This piston works in a 16 mm anodised bore at up to 0.7 MPa from either side. Build 500 a year. Measure back from its front face.

That face is clamped against a 14 mm washer. A 4.47 mm rod spigot enters 5.5 mm, threaded M3, with a 4.5 × 1 O-ring round it at the front. An M3 × 8 cap screw from behind holds the piston and needs about 4.5 mm of thread.

A ring magnet, 14 × 9 × 3, sits just behind the washer, must stay there, and is too brittle to be clamped. The other rings are a split acetal wear ring, 16 × 14 × 2, and an O-ring of 1.5 mm cord. Side load on the piston is 133 N, and no metal may touch the bore.

The flat end cap stands 13.5 mm back in the normal end position. With wear the piston may go 1.3 mm further, and must then stop on it.

It is turned from 6061-T6, with socket, hub and both ring grooves in one chucking so that they run true.

A hub of 8.85 mm, 3.2 mm long, carries the magnet with 0.2 mm of end play, so the screw clamps hub and washer and not the magnet. The lands behind it are 15.7 mm, clear of the bore. The wear ring stands out to 15.96 mm and takes the side load at 133 / (16 × 2) = 4.2 MPa. The O-ring's groove is 13.3 mm at its root, which squeezes the cord by a tenth.

The socket is 6.1 mm deep, so the spigot can't bottom before the faces clamp. At its mouth a recess holds the small O-ring, which shuts the leak through the screw hole.

Behind, the screw head sinks into a counterbore 3.2 mm deep. A 10 mm boss brings the length to 12.2 mm, which is the stop, and leaves room for air round it.

The model, in OpenSCAD:

```openscad
// Piston.

$fn = 96;

MOUTH = 0.2;
EDGE = 0.3;  // edge breaks and lead-ins
BORE_D = 16;
GLAND_W = 2;
SLIDING_GLAND = 1.35;
PISTON_ROOT_D = BORE_D - 2 * SLIDING_GLAND;
SMALL_GLAND = 0.8;
SMALL_GLAND_W = 1.4;
SPIGOT_D = 4.5;
MAGNET_BORE = 9;
MAGNET_PLAY = 0.15;
WEAR_RING_T = 1;
WEAR_RING_W = 2;
WEAR_RING_PLAY = 0.04;
WEAR_ROOT_D = BORE_D - WEAR_RING_PLAY - 2 * WEAR_RING_T;
WEAR_GROOVE_W = WEAR_RING_W + 0.1;
HUB_L = 3.2;
LAND_W = 1;
BOSS_D = 10;
BOSS_L = 1.9;
PISTON_PLAY = 0.3;
LAND_L = WEAR_GROOVE_W + GLAND_W + 3 * LAND_W;
WEAR_RING_AT = HUB_L + LAND_W + WEAR_GROOVE_W / 2;
PISTON_SEAL_AT = HUB_L + LAND_L - LAND_W - GLAND_W / 2;
PISTON_L = HUB_L + LAND_L + BOSS_L;
PISTON_SOCKET = 6.1;
M3_CLEAR = 3.4;
CAP_HEAD_BORE = 6;
CAP_HEAD_DEPTH = 3.2;
SPIGOT_GLAND_D = SPIGOT_D + 2 * SMALL_GLAND;  // its seal shuts the way past the piston through the screw's hole

r = (BORE_D - PISTON_PLAY) / 2;
hub = (MAGNET_BORE - MAGNET_PLAY) / 2;
boss = BOSS_D / 2;
back = HUB_L + LAND_L;
floor = PISTON_L - CAP_HEAD_DEPTH;

module groove(root_d, at, depth, width) {
    translate([root_d / 2, at - width / 2])
        square([depth, width]);
}

module piston() {
    rotate_extrude()
        difference() {
            polygon([
                [SPIGOT_GLAND_D / 2 + MOUTH, 0],
                [hub - EDGE, 0],
                [hub, EDGE],
                [hub, HUB_L],
                [r - EDGE, HUB_L],
                [r, HUB_L + EDGE],
                [r, back - EDGE],
                [r - EDGE, back],
                [boss, back],
                [boss, PISTON_L - EDGE],
                [boss - EDGE, PISTON_L],
                [CAP_HEAD_BORE / 2, PISTON_L],
                [CAP_HEAD_BORE / 2, floor],
                [M3_CLEAR / 2, floor],
                [M3_CLEAR / 2, PISTON_SOCKET],
                [SPIGOT_D / 2, PISTON_SOCKET],
                [SPIGOT_D / 2, SMALL_GLAND_W],
                [SPIGOT_GLAND_D / 2, SMALL_GLAND_W],
                [SPIGOT_GLAND_D / 2, MOUTH]
            ]);
            groove(WEAR_ROOT_D, WEAR_RING_AT, 2 * WEAR_RING_T, WEAR_GROOVE_W);
            groove(PISTON_ROOT_D, PISTON_SEAL_AT, GLAND_W, GLAND_W);
        }
}

piston();
```
